- Joins a push rod to the two cheeks of a small crank.
- Datum: midway between the cheeks.
- The cheeks are 2.5 mm thick, 8.5 mm apart, each with a 5.1 mm hole.
- The rod's flat eye is 3.2 mm thick with a 7.2 mm hole. It runs at the middle and turns on the pin.
- The pin itself must keep the cheeks 8.5 mm apart and never come out.
- Outside each cheek there are 4.2 mm before the next part.
- Load 0.9 kN in normal use, 2.45 kN at worst, in both directions.
- Greased; never taken apart. 6,000 a year.

Since it is never taken apart, the pin can be riveted, which needs no clips and little room at the sides.

A 7 mm shoulder, 8.5 mm long, is both the rod's journal and the spacer. The 5 mm ends pass through the cheeks and are spread into heads 7.5 mm across and 1.2 mm high, which leaves 3 mm free outside. The cheeks are clamped against the shoulder, so riveting can't pinch the rod.

At 2.45 kN each end carries 1,225 N: 62 MPa in shear, and about 125 MPa in bending at the step. Under the eye the 7 mm shank sees about 170 MPa.

C10C is soft enough to rivet cold. Heading suits the shape: wire of the shoulder's diameter has both ends extruded down, with no chips. The pin is zinc plated before it is riveted in.

The part in FreeCAD (millimetres):

```python
"""Crank pin."""

import FreeCAD as App
import Part
from FreeCAD import Vector

PIN_HEAD = 2.5
PIN_HEAD_H = 1.2
SECTOR_T = 2.5
SECTOR_GAP = 8.5
CRANK_D = 7
CRANK_END = 5

pin_length = SECTOR_GAP + 2 * SECTOR_T

journal = Part.makeCylinder(CRANK_D / 2, SECTOR_GAP, Vector(0, 0, -SECTOR_GAP / 2))
shaft = Part.makeCylinder(CRANK_END / 2, pin_length, Vector(0, 0, -pin_length / 2))
head = Part.makeCylinder(
    (CRANK_END + PIN_HEAD) / 2, PIN_HEAD_H, Vector(0, 0, SECTOR_GAP / 2 + SECTOR_T)
)
other_head = head.mirror(Vector(0, 0, 0), Vector(0, 0, 1))

result = journal.multiFuse([shaft, head, other_head]).removeSplitter()
Part.show(result)
```
